An acid bath and a water rinser stand side by side in one PVC sink. The rinser's overflow splashes on the tank shelf, and must not spatter the bath. I want a partition between them, which also carries the deck where its halves meet.

Datum is the middle of the joint between the deck halves, which stop 1 mm short of it. The partition stands on the tank shelf, and the deck's underside is 335 mm above that. It runs from the sink's front wall to the shelf's rear edge, 680 mm behind. The tanks' outer walls are 100 mm from the datum at each side, and the bath may be at 150 °C.

A fitter may lean on the deck's edge with 300 N. Expect acid fumes and diluted splashes; the partition should stay under 60 °C, to be tested. It stays in for good. Yearly need: 24.

Height and length follow from the bay: a plain plate, 680 × 335 mm. The thickness is the real choice, and the deck decides it.

Each deck half stops 1 mm from the middle. A plate 20 mm thick puts a ledge of 9 mm under either one. With 10 mm only 4 mm would be left. If a fitter's 300 N falls on 100 mm of one ledge, the pressure is 300 / (100 × 9) = 0.33 MPa.

PVC stands the fumes and splashes, and can be welded to the PVC shelf and front wall, which closes the seams at its foot and front. It softens above about 60 °C, so the 90 mm of air between its face and the hot bath matters.

The plate is routed from sheet, without holes or pockets.

The part in build123d (millimetres):

```python
"""Sink divider. x runs backward from the cabinet's front and y up from the floor; z = 0 is the face toward the bath, so that the brief's datum lies at z = 10."""

from build123d import *

CUT = Mode.SUBTRACT
DECK_Z = 1100
PLATE = 10
SINK_Y = (440, 1240)
LOUVRE_Y = 1130
SHELF_Z = 735
SHELF_T = 20


def cutouts(holes=(), windows=()):
    """In a sketch: holes (x, y, d) and windows (x, y, w, h, r)."""
    for d in sorted({hole[2] for hole in holes}):
        with Locations(*[hole[:2] for hole in holes if hole[2] == d]):
            Circle(d / 2, mode=CUT)
    for size in sorted({window[2:] for window in windows}):
        with Locations(*[window[:2] for window in windows if window[2:] == size]):
            RectangleRounded(*size, mode=CUT)


def sheet(w, h, t, holes=(), windows=(), r=0, at=(0, 0)):
    """A flat piece that lies on z = 0, with its middle at at."""
    with BuildPart() as piece:
        with BuildSketch():
            with Locations(at):
                RectangleRounded(w, h, r) if r else Rectangle(w, h)
            cutouts(holes, windows)
        extrude(amount=t)
    return piece.part


xs = (SINK_Y[0] + PLATE, LOUVRE_Y)
ys = (SHELF_Z + SHELF_T, DECK_Z - PLATE)
t = 2 * PLATE
holes = ()
windows = ()
gap = 0

result = sheet(xs[1] - xs[0] - 2 * gap, ys[1] - ys[0] - 2 * gap, t, holes, windows, at=(sum(xs) / 2, sum(ys) / 2))
```
